Design the link that turns a piston's 14.3 mm rise into 12 mm of outward travel at each of two gripper jaws, and pulls them back on the way down.

Datum: rod axis, Z 0 at 0.3 mm above the jaw guide's floor, piston down.
- Jaws: each has a slanted T-slot, 12.4 mm wide and 5 mm high, with a 6.4 mm throat, 4.4 mm deep. It leans 40° from vertical, inward going up; its inner faces cross Z 0 at X ±21.5. The fork above it is 16 mm wide.
- A fixed cover lies at Z 24.2.
- Bush: bore 12.00 mm, Z -0.5 to -11.5; below it a 12 mm lip seal, which the rod passes at assembly; its lips lie as low as Z -13.7.
- Piston: seat 12 x 10.85 mm across flats, 1.5 mm deep, floor at Z -31.3; held by an M6 screw from below, sealed by a 6 x 1 O-ring.
- Force: 1,943 N up, 1,852 N down, possibly all on one jaw.
- Greased; 1,200 a year.

Sliding contact on small faces asks for hardened steel, so this is 16MnCr5: milled soft from flat bar, case hardened, then ground on rod and hooks. Rod and head are one piece.

The cover at 24.2 mm and the rise of 14.3 mm leave 9.9 mm for the head; it is 9.5 mm. Each hook is 12 mm wide and 4.88 mm thick, with 0.12 mm of play in its slot, which costs 0.16 mm of the 12 mm of travel. It stands on a 5.4 mm web that clears the throat by 0.5 mm a side. If one jaw takes the whole downward force, the web carries 1,852 ÷ sin 40°, or 2,881 N, over 5.4 x 12.4 mm: 43 MPa of plain pull. The web runs level but the pull slants, so at the core it passes 4.2 mm off the web's middle and bends it: 2,881 x 4.2 ÷ (5.4 x 12.4² ÷ 6) adds 87 MPa. The sum, 130 MPa, is far under the 600 MPa or so at which the steel's core yields.

The hooks' tips are cut blunt at 52 mm overall and their corners chamfered, which leads them into the jaws.

The rod is 11.95 mm, 0.05 mm under its bush. Two flats, 10.8 mm apart, clock the piston. They run out at 30°, like the end's chamfer, so the seal's lip isn't cut.

The model, in build123d:

```python
"""Wedge."""

from collections import namedtuple
from math import cos, radians, sin, tan
from build123d import *

Thread = namedtuple("Thread", "d pitch length drilled")  # length and drilled depth count from the face
Seat = namedtuple("Seat", "d depth")
DRILL_POINT = 140
LEAD = 0.3  # lead-in of seats and spigots
SEAL_LEAD_ANGLE = 30  # lead-in of what a seal passes
SEAL_LEAD_SLOPE = tan(radians(SEAL_LEAD_ANGLE))
SLOT_Z = 37.5
JAW_TRAVEL = 12
ROOT_R = 0.5
RAMP_ANGLE = 40  # from the piston's axis; at friction 0.1 and three quarters of the greatest piston force, each jaw gives about 580 N opening and 560 N closing, 50 mm above its top
RATIO = tan(radians(RAMP_ANGLE))
STROKE = round(JAW_TRAVEL / RATIO, 1)
PISTON_Z, PISTON_HEIGHT = 8, 9
ROOF_Z = PISTON_Z + PISTON_HEIGHT + STROKE
ROD_SIZE = 12
ROD_PLAY = 0.05
ROD_LEAD = 0.7
ROD_D = ROD_SIZE - ROD_PLAY
ROD_FLATS, ROD_FLAT_LENGTH = 10.8, 1.5  # clock the piston; they run out 0.8 short of the seal's lips
ROD_THREAD = Thread(6, 1, 11, 14)
ROD_RING_SEAT = Seat(8.4, 0.8)
BUSH_LENGTH = 11
BUSH_SUNK = 0.2
BUSH_SEAT = Seat(18, BUSH_LENGTH + BUSH_SUNK)
BUSH_Z = SLOT_Z - BUSH_SEAT.depth
ROD_SEAL_ROOM = Seat(16, 2.7)
BOSS_D, BOSS_FLOOR = 23, 1
BOSS_Z = BUSH_Z - ROD_SEAL_ROOM.depth - BOSS_FLOOR
END_GAP = 0.3
PISTON_RECESS = Seat(BOSS_D + 1, ROOF_Z - BOSS_Z + END_GAP)
ROD_SEAT_DEPTH = PISTON_RECESS.depth + ROD_FLAT_LENGTH
ROD_END_Z = PISTON_Z + PISTON_HEIGHT - ROD_SEAT_DEPTH
WEDGE_Z = SLOT_Z + END_GAP
WEDGE_LENGTH, WEDGE_WIDTH, WEDGE_HEIGHT, CORE_TOP = 52, 14, 9.5, 14  # the length blunts the hooks' tips, which leads them in
WEB_WIDTH = 5.4
WEB_HEIGHT = 5
HOOK_WIDTH = 12
HOOK_THICKNESS = 5
HOOK_PLAY = 0.12  # a ground hook in a slot that is milled to size and then hardened, which takes up to 0.05
HOOK_UNDER, HOOK_OVER = WEB_HEIGHT + HOOK_PLAY / 2, WEB_HEIGHT + HOOK_THICKNESS - HOOK_PLAY / 2
HOOK_LEAD = 0.6
ROD_LENGTH = WEDGE_Z - ROD_END_Z


def facing(point, normal):
    """A place on a face, with z pointing out of the metal."""
    return Plane(point, z_dir=normal).location


DOWN = (0, 0, -1)
BACK = (0, 1, 0)


def tapped(thread):
    """The steps of a tapped hole: the thread, then its core hole."""
    return Seat(thread.d, thread.length), Seat(round(thread.d - thread.pitch, 1), thread.drilled)


def stepped_hole(*steps, lead=0.0, flat=0):
    """A hole down from z = 0, widest step first. The first `flat` steps have flat floors, the others end in the drill's point."""
    slope = tan(radians(90 - DRILL_POINT / 2))
    radii = [step.d / 2 for step in steps] + [0]
    points = [(0, 0), (radii[0] + lead, 0)] + ([(radii[0], -lead)] if lead else [])
    for k, step in enumerate(steps):
        cone = 0 if k < flat else (radii[k] - radii[k + 1]) * slope
        points += [(radii[k], -step.depth), (radii[k + 1], -step.depth - cone)]
    with BuildPart(mode=Mode.PRIVATE) as hole:
        with BuildSketch(Plane.XZ):
            Polygon(*points, align=None)
        revolve(axis=Axis.Z)
    return hole.part


def cut_holes(places, *steps, **form):
    """Cuts a stepped hole at each place of the part being built."""
    hole = stepped_hole(*steps, **form)
    with Locations(*places):
        add(hole, mode=Mode.SUBTRACT)


RAMP_WAY = Vector(sin(radians(RAMP_ANGLE)), 0, -cos(radians(RAMP_ANGLE)))


def ramp_section(z):
    """The plane across the right hook, through the top edge of the wedge's core at height z; its y points out of the ramp."""
    return Plane((CORE_TOP / 2, 0, z), x_dir=BACK, z_dir=RAMP_WAY)


def ramp_x(out, down):
    """The x of a slanted face that lies `out` from the core's, at `down` under the top of the wedge."""
    return CORE_TOP / 2 + out / cos(radians(RAMP_ANGLE)) + down * RATIO


def hook_profile(stock=0.0):
    """The right hook from the side, with its blunt tip and a lead-in at every corner; stock lies on both working faces."""
    tip, under, over = WEDGE_LENGTH / 2, HOOK_UNDER - stock, HOOK_OVER + stock
    with BuildSketch(mode=Mode.PRIVATE) as profile:
        Polygon((ramp_x(under, WEDGE_HEIGHT), 0), (tip, 0), (tip, (ramp_x(over, WEDGE_HEIGHT) - tip) / RATIO),
                (ramp_x(over, 0), WEDGE_HEIGHT), (ramp_x(under, 0), WEDGE_HEIGHT), align=None)
        chamfer(profile.vertices(), HOOK_LEAD + stock / 2)
    return profile.sketch


def band(width, low, high):
    """A rectangle about the y axis of the sketch being built."""
    with Locations((0, (low + high) / 2)):
        Rectangle(width, high - low)


profile = hook_profile()
with BuildPart() as wedge:
    # Hook, chamfered all round
    extrude(Plane.XZ * profile, HOOK_WIDTH / 2, both=True)
    chamfer(wedge.faces().filter_by(Axis.Y).edges(), LEAD)

    # Core and web, with round roots, cut square above and below
    with BuildSketch(ramp_section(WEDGE_HEIGHT)):
        band(WEDGE_WIDTH, -WEDGE_LENGTH / 2, 0)
        band(WEB_WIDTH + 2 * ROOT_R, 0, HOOK_UNDER + ROOT_R)
        with Locations(*[(s * (WEB_WIDTH + WEDGE_WIDTH) / 2, HOOK_UNDER / 2) for s in (1, -1)]):
            RectangleRounded(WEDGE_WIDTH, HOOK_UNDER, ROOT_R, mode=Mode.SUBTRACT)
    extrude(amount=WEDGE_LENGTH / 2, both=True)
    Box(WEDGE_LENGTH, 2 * WEDGE_WIDTH, WEDGE_HEIGHT, align=(Align.MIN, Align.CENTER, Align.MIN), mode=Mode.INTERSECT)
    mirror(about=Plane.YZ)

    # Rod, with a seat for the O-ring in its end
    with BuildSketch(Plane.XZ):
        Polygon((0, 0), (0, -ROD_LENGTH), (ROD_D / 2 - ROD_LEAD * SEAL_LEAD_SLOPE, -ROD_LENGTH), (ROD_D / 2, ROD_LEAD - ROD_LENGTH), (ROD_D / 2, 0), align=None)
    revolve(axis=Axis.Z)
    fillet(wedge.edges().filter_by(GeomType.CIRCLE).filter_by(Plane.XY).sort_by(Axis.Z)[-1], ROOT_R)
    cut_holes([facing((0, 0, -ROD_LENGTH), DOWN)], ROD_RING_SEAT, *tapped(ROD_THREAD), flat=1)

    # Two flats, which run out at a slope that the rod seal passes
    with BuildSketch(Plane.YZ):
        with Locations((ROD_FLATS / 2, -ROD_LENGTH)):
            Polygon((0, 0), (1, 0), (1, ROD_FLAT_LENGTH + 1 / SEAL_LEAD_SLOPE), (0, ROD_FLAT_LENGTH), align=None)
        mirror(about=Plane.YZ)
    extrude(amount=ROD_D / 2, both=True, mode=Mode.SUBTRACT)

result = wedge.part
```
